Two of the four lifting propellers of a 60 g toy quadcopter turn anticlockwise, seen from above, and this is that propeller, wanted 400,000 times a year. It has to lift 15 g in hover at about 26,000 rpm on 0.8 N mm, and some 23 g at 32,000 rpm. The motor's 1 mm steel shaft stands 5 mm out of its front face; a fixed cap rises 1.1 mm above that face, a turning ring sweeps past 24 mm from the shaft's axis, and the blades will strike walls and fingers, so a spare must go on without tools.

A wide disc lifts on the least power, so the blades use the room: 44.5 mm across, 1.7 mm inside the 24 mm limit. Ideally 15 g then takes 0.147^1.5 / √(2 x 1.2 x 0.00156) = 0.92 W, against the 2.2 W that 0.8 N mm gives at 26,000 rpm.

Polypropylene bends at a strike where a stiffer plastic would chip, and moulding gives the twist for nothing. The blade's angle falls from 34 degrees at 4 mm radius to 16 degrees at 16 mm, because the outer parts move faster. It is widest there, 7.3 mm. Measured along the shaft, the middle thins from 1.3 mm at the hub to 0.75 mm at the tip, and the edges are 0.55 mm thick, so that they fill and don't cut. Square to the sloping blade the edges are thinner, about 0.45 mm at 4 mm radius.

The hub is 2.8 mm across. Its blind 0.97 mm bore takes the last 2.3 mm of the shaft, 2 mm of it tight, and the bore's end sets the height, 1.6 mm clear of the cap.

CAD program (CadQuery, mm):

```python
"""Propeller CCW. Its origin is on the shaft's axis at the hub's lower end, 2.7 mm above the motor's front face; z points up, away from the motor.
POD_TOP and HUB_Z are heights in the whole craft, of the cap's top and of the hub's lower end."""

import cadquery as cq

WALL = 0.9
POD_TOP = 29.3
MOTOR_SHAFT = 1
MOTOR_OUT = 5
MOTOR_PLAY = 0.2  # between the motor's front face and the inside of the cap, so that a long motor still fits
MOTOR_TOP = POD_TOP - WALL - MOTOR_PLAY
BLADE = [(0.9, 1.8, 1.5, 1.3), (4, 3.5, 2.4, 1.1), (8, 5.8, 3, 1), (12, 7.2, 2.7, 0.95), (16, 7.3, 2.1, 0.9), (19, 6, 1.4, 0.85), (21.1, 3.9, 0.8, 0.8), (22.25, 1.4, 0.3, 0.75)]
BLADE_EDGE, BLADE_CAMBER = 0.55, 0.05
HUB_Z, HUB_D, HUB_H = 30.9, 2.8, 4.1


def blade_line(r, width, rise, lift):
    """Trailing edge, middle and leading edge of the cambered line of a blade section."""
    return [cq.Vector(r, t * width / 2, HUB_H / 2 + t * rise / 2 + BLADE_CAMBER * width * (1 - t * t) + lift[t == 0]) for t in (-1, 0, 1)]


sections = []
for r, width, rise, thick in BLADE:
    top, under = (blade_line(r, width, rise, (s * BLADE_EDGE / 2, s * thick / 2)) for s in (1, -1))
    sections.append(
        cq.Wire.assembleEdges(
            [
                cq.Edge.makeSpline(top, parameters=[0, 1, 2]),
                cq.Edge.makeLine(top[2], under[2]),
                cq.Edge.makeSpline(under[::-1], parameters=[0, 1, 2]),
                cq.Edge.makeLine(under[0], top[0]),
            ]
        )
    )
blade = cq.Workplane(obj=cq.Solid.makeLoft(sections))

propeller = cq.Workplane("XY").circle(HUB_D / 2).extrude(HUB_H).faces(">Z").edges().fillet(0.7)
propeller = propeller.union(blade).union(blade.rotate((0, 0, 0), (0, 0, 1), 180))

r, depth = MOTOR_SHAFT / 2 - 0.015, MOTOR_TOP + MOTOR_OUT - HUB_Z
bore = (
    cq.Workplane("XZ")
    .polyline([(0, 0), (r + 0.2, 0), (r, 0.3), (r, depth), (0, depth)])
    .close()
    .revolve(360, (0, 0, 0), (0, 1, 0))
)
propeller = propeller.cut(bore)  # press fit on the 1 mm motor shaft

result = propeller
```
